The two arms of a hair straightener turn on one pivot pin, which must keep their tips in line and can be taken out for repair. Measured from the hinge's middle, it passes through the lower arm's cheeks at 9.8 to 12.0 mm on both sides and the upper arm's at 5.8 to 8.1 mm, all with 5 H7 bores, and through a bush of 5.2 mm bore; an M3 x 6 screw with a washer of 7 mm closes one end and must not clamp the cheeks. Prising the arms apart, together with the push of their opening spring, loads the pivot with 250 N across its axis. Under the caps at both ends there is room out to 16 mm from the middle and 6.6 mm from the axis; 300,000 are needed a year.

At 4.97 mm the shank runs in the H7 bores with 0.03 mm play, enough to turn freely while holding the tips in line. Brass C360 turns fast on an automatic lathe.

The cheeks measure 24.0 mm over their outer faces and the shank is 24.2 mm long. The screw and washer therefore seat on the shank's end and leave the cheeks 0.2 mm free. An 8 mm head, 1.2 mm thick, holds the other side.

Half the load, 125 N, acts on each side over 3.95 mm between cheek centres. At the tapped bore that gives 494 / 10.4 = 47 MPa, which is low for brass.

A 2.5 mm hole runs right through, so chips clear while the M3 thread is cut 8 mm deep. A hexagon in the head takes a 2.5 mm key against the screw. The 0.5 mm chamfer leads the shank through four bores and the bush.

The part in CadQuery (millimetres):

```python
"""Barrel, the pivot pin. z = 0 is the underside of its head, 12.1 mm from the hinge's middle, and the shank runs toward +z."""

import math

import cadquery as cq

BARREL_D, BARREL_L, BARREL_HEAD, BARREL_EDGE, BARREL_TAP, BARREL_KEY = 4.97, 24.2, (8, 1.2), 0.5, 8, (2.55, 3)
THREAD = 3
TAP_DRILL = 2.5

head_d, head_t = BARREL_HEAD
barrel = cq.Workplane("XY").circle(BARREL_D / 2).extrude(BARREL_L).faces(">Z").edges().chamfer(BARREL_EDGE)
head = cq.Workplane("XY").workplane(offset=-head_t).circle(head_d / 2).extrude(head_t)
barrel = barrel.union(head).faces(">Z").workplane(origin=(0, 0, BARREL_L)).cboreHole(TAP_DRILL, THREAD, BARREL_TAP)

# for a 2.5 mm hexagon key, which holds it while the screw is tightened
key = (
    cq.Workplane("XY")
    .workplane(offset=-head_t)
    .polygon(6, BARREL_KEY[0] / math.cos(math.pi / 6))
    .extrude(BARREL_KEY[1])
)

result = barrel.cut(key)
```
